Between two belt stages of a prosthetic ankle, one rotating part takes torque from a large wheel and drives a second belt. Distances are from the ankle's mid-plane, along the axis.

- It turns on a fixed 8 mm axle, on two drawn-cup needle bearings, each 12 mm outside and 12 mm long. They should lie under the two belts, which are centred at 12.7 and 29.5 mm.
- The wheel has an 18 mm bore, from 5.8 to 20.5 mm, with a keyway for a 3 × 3 × 12 mm key centred at 13.5 mm. A 1 mm guide ring of the same bore lies against its outer face.
- The second belt is HTD, 5 mm pitch, 15 mm wide, starting at 22 mm, on 13 teeth.
- Thrust faces: 6.5 mm at the inner end, 36.9 mm at the outer.
- Peak torque 7 N·m, reversing. Ten a year.

A 13-tooth pinion of this pitch is only 15.15 mm across its roots, and the bearings need 12 mm of that. There is no room for a separate pinion on a sleeve, so I make shaft and teeth in one, turned from 7075-T6.

The wall under the grooves is about 1.6 mm. In a tube of 15.15 by 11.98 mm, 7 N·m gives about 17 MPa of shear, so aluminium will do. The grooves are milled from the open outer end and stop at a 19 mm collar. That collar is also the shoulder for the guide ring, which the wheel then holds in place.

The wheel's seat is 18.02 mm for a light press, with a keyway 1.8 mm deep that leaves 1.2 mm of wall. Inside, a rib of 10.5 mm bore separates the two 11.98 mm bearing seats. Each bearing is pressed in from its own end until it meets the rib.

CAD program (build123d, mm):

```python
"""Pinion shaft."""

import math
from build123d import *

LEFT, RIGHT = SIDES = (-1, 1)
ORIGIN = (0, 0)
CUT = Mode.SUBTRACT
LEAD_IN = 0.3
PINION_BEARING, PINION_SEATS, CUP_PRESS = (8, 12, 12), (6.8, 24.6), 0.02  # drawn-cup needle bearings, one under each belt
HTD5 = dict(pitch=5, cord=0.57, back=1.6, groove=1.65, depth=2.2, tip=0.45)
PINION_TEETH = 13
WHEEL_FACE, PINION_FACE = (5, 20.5), (22, 36.9)
PARTING = 5.5
WHEEL_SEAT_D = 18
WHEEL_PRESS = 0.02
FLANGE_T = 1
PINION_COLLAR_D, PINION_RIB_D = 19, 10.5
KEY_W = 3
KEY_LENGTH = 12
KEY_LEVEL = 13.5
KEY_DEPTH = 1.8
THRUST_WASHER = (8.2, 17.9, 1)


def polar(radius, angle, about=ORIGIN):
    return (about[0] + radius * math.cos(math.radians(angle)), about[1] + radius * math.sin(math.radians(angle)))


def heading(a, b):
    return math.degrees(math.atan2(b[1] - a[1], b[0] - a[0]))


def wraps(circles):
    """For a taut band, anticlockwise round circles: the normal at which it meets each, and the angle that it wraps."""
    leaves = [heading(a, b) - math.degrees(math.acos((a[2] - b[2]) / math.dist(a[:2], b[:2]))) for a, b in zip(circles, circles[1:] + circles[:1])]
    return [(on, (off - on) % 360 if c[2] > 0 else -((on - off) % 360)) for c, on, off in zip(circles, leaves[-1:] + leaves, leaves)]


def band(circles):
    """The face inside such a band: arcs and their tangents."""
    arcs = [[polar(c[2], on + wrap * k / 2, c) for k in range(3)] for c, (on, wrap) in zip(circles, wraps(circles))]
    with BuildSketch() as sketch:
        with BuildLine():
            for arc, following in zip(arcs, arcs[1:] + arcs[:1]):
                ThreePointArc(*arc)
                Line(arc[2], following[0])
        make_face()
    return sketch.sketch


def figure(*points):
    """A polygon; a third number rounds that corner."""
    with BuildSketch() as sketch:
        Polygon(*[p[:2] for p in points], align=None)
        for p in points:
            if len(p) > 2:
                fillet(sketch.vertices().sort_by_distance((*p[:2], 0))[0], p[2])
    return sketch.sketch


def layer(sketch, start, end, mode=Mode.ADD, plane=Plane.XY):
    """Extrudes a sketch between two heights over a plane."""
    return extrude(plane.offset(start) * sketch, amount=end - start, dir=plane.z_dir, mode=mode)


def turned(profile, points=(ORIGIN,), mode=Mode.ADD, plane=Plane.XY):
    """Revolves a profile of (diameter, height) about each point."""
    section = Plane.XZ * figure(*[(d / 2, *rest) for d, *rest in profile])
    for x, y in points:
        place = plane.location * Pos(x, y)
        revolve(place * section, Axis(place.position, plane.z_dir), mode=mode)


def pitch_r(teeth, belt):
    return teeth * belt["pitch"] / (2 * math.pi)


def tip_d(teeth, belt):
    return round(2 * (pitch_r(teeth, belt) - belt["cord"]), 2)


def toothed(teeth, belt):
    """Outline of a timing pulley, with a groove on +x."""
    groove_at = tip_d(teeth, belt) / 2 - belt["depth"] + belt["groove"]
    tip_at = tip_d(teeth, belt) / 2 - belt["tip"]
    apart = belt["groove"] + belt["tip"] + 0.04
    flank = math.degrees(math.acos((groove_at**2 + tip_at**2 - apart**2) / (2 * groove_at * tip_at)))
    gap = [(tip_at, -flank, belt["tip"]), (groove_at, 0, -belt["groove"]), (tip_at, flank, belt["tip"])]
    return band([(*polar(at, 360 * k / teeth + turn), r) for k in range(teeth) for at, turn, r in gap])


def pinion_shaft_profile(over_teeth):
    """The outside, from the inner end."""
    wheel_seat, start, shoulder = WHEEL_SEAT_D + WHEEL_PRESS, PARTING + THRUST_WASHER[2], WHEEL_FACE[1] + FLANGE_T
    return [(0, start), (wheel_seat - 2 * LEAD_IN, start), (wheel_seat, start + LEAD_IN), (wheel_seat, shoulder), (PINION_COLLAR_D, shoulder), (PINION_COLLAR_D, PINION_FACE[0]),
            (over_teeth, PINION_FACE[0]), (over_teeth, PINION_FACE[1]), (0, PINION_FACE[1])]


def pinion_bore_profile():
    """Two seats, and the rib between them against which the needle bearings are pressed."""
    bore, start, end = PINION_BEARING[1] - CUP_PRESS, PARTING + THRUST_WASHER[2], PINION_FACE[1]
    rib = (PINION_SEATS[0] + PINION_BEARING[2], PINION_SEATS[1])
    return [(0, start), (bore + 2 * LEAD_IN, start), (bore, start + LEAD_IN), (bore, rib[0]), (PINION_RIB_D, rib[0]), (PINION_RIB_D, rib[1]), (bore, rib[1]),
            (bore, end - LEAD_IN), (bore + 2 * LEAD_IN, end), (0, end)]


def key_outline():
    return band([(0, KEY_LEVEL + k * (KEY_LENGTH - KEY_W) / 2, KEY_W / 2) for k in SIDES])


with BuildPart() as shaft:
    turned(pinion_shaft_profile(15))
    layer(toothed(PINION_TEETH, HTD5), *PINION_FACE)
    turned(pinion_bore_profile(), mode=CUT)
    layer(key_outline(), WHEEL_SEAT_D / 2 - KEY_DEPTH, WHEEL_SEAT_D, CUT, Plane.YZ)

result = shaft.part
```
